An earthed steel chassis and its lift-off steel cover need electrical contact along their joint, to hold in noise from 6 Gb/s data with its fundamental at 3 GHz. The contact piece sits in a gap of 1.1 mm between parallel faces, on a flat 11 mm deep with free space beyond, at places 40 or 55 mm apart; on the chassis's sides the cover slides on along those 11 mm, towards the free space. Fifteen go in each product, 300,000 a year, and they must survive the cover being taken off for service.

Phosphor bronze springs well and conducts well, and a progressive die makes the strip at this number. It is 0.15 mm thick and 21 mm wide. At the 55 mm pitch that leaves 34 mm open, a slot that resonates near 4.4 GHz, above the data's 3 GHz. It is still too long: at 3 GHz the wavelength is 100 mm, and the slot holds back only 20 log (50 / 34), about 3 dB. The usual limit is a twentieth of the wavelength, 5 mm, which gives 20 dB. One wider strip can't cure this at both pitches: even at 40 mm, end to end at the closer places, it would leave 15 mm open at the others. So the chassis's designer is asked to set the strips at most 26 mm apart, centre to centre: eight along the front, 25.5 mm apart, and ten on each side, 26 mm apart. At 21 mm wide they then leave no more than 5 mm between them. That takes 28 in each product instead of fifteen, or 560,000 a year.

Three 1 mm slots split it into four fingers 4.5 mm wide, so each follows the cover by itself. The first 2.6 mm stay whole, as a band for conductive adhesive.

From there the fingers climb to a ridge 9.8 mm from the fixed end, inside the 11 mm flat. The slope is gentle, about 13 degrees as formed and 8 as fitted, so a cover that slides on from the fixed end presses the fingers down and doesn't catch them. Past the ridge the tips turn down again, away from the cover. A ridge formed only as high as the gap, 1.1 mm, would not press on the cover at all. So the die forms it 1.6 mm high, as the program draws it, and the cover squeezes it to 1.1 mm. The 0.5 mm of squeeze presses each finger on the cover with about 0.7 N, at a bending stress near 280 MPa, which spring-hard phosphor bronze bears time after time.

CAD program (CadQuery, mm):

```python
"""Finger strip, drawn free, as the die forms it. The cover squeezes it to 1.1 mm."""

import cadquery as cq

FINGER_T = 0.15
FINGER_H = 1.6  # free: the gap of 1.1 and 0.5 of squeeze
Z = cq.Vector(0, 0, 1)


def folded(plane, corners, t, r, width):
    """Sheet of thickness t, left of a line through the corners, with inner bend radius r."""
    points = [cq.Vector(*p) for p in corners]
    lefts = [Z.cross(b - a).normalized() for a, b in zip(points, points[1:])]
    mitres = [corner + (a + b) * (t / (1 + a.dot(b))) for corner, a, b in zip(points[1:], lefts, lefts[1:])]
    upper = [points[0] + lefts[0] * t, *mitres, points[-1] + lefts[-1] * t]
    sheet = plane.polyline(points + upper[::-1]).close().extrude(width)
    for low, high, a, b in zip(points[1:], mitres, lefts, lefts[1:]):
        outer, inner = (low, high) if a.cross(b).z > 0 else (high, low)
        for bend, radius in ((outer, r + t), (inner, r)):
            sheet = sheet.edges(cq.selectors.NearestToPointSelector((0, bend.x, bend.y))).fillet(radius)
    return sheet


strip = folded(
    cq.Workplane("YZ", origin=(-10.5, 0, 0)),
    [(0, 0), (3.2, 0), (9.8, FINGER_H - FINGER_T + 0.015), (11.2, FINGER_H - 0.55)],
    FINGER_T, 0.6, 21,
)
slots = (
    cq.Workplane("XY", origin=(0, (2.6 + 12) / 2, 0))
    .rarray(5.5, 1, 3, 1)
    .rect(1, 12 - 2.6)
    .extrude(2)
)

result = strip.cut(slots)
```
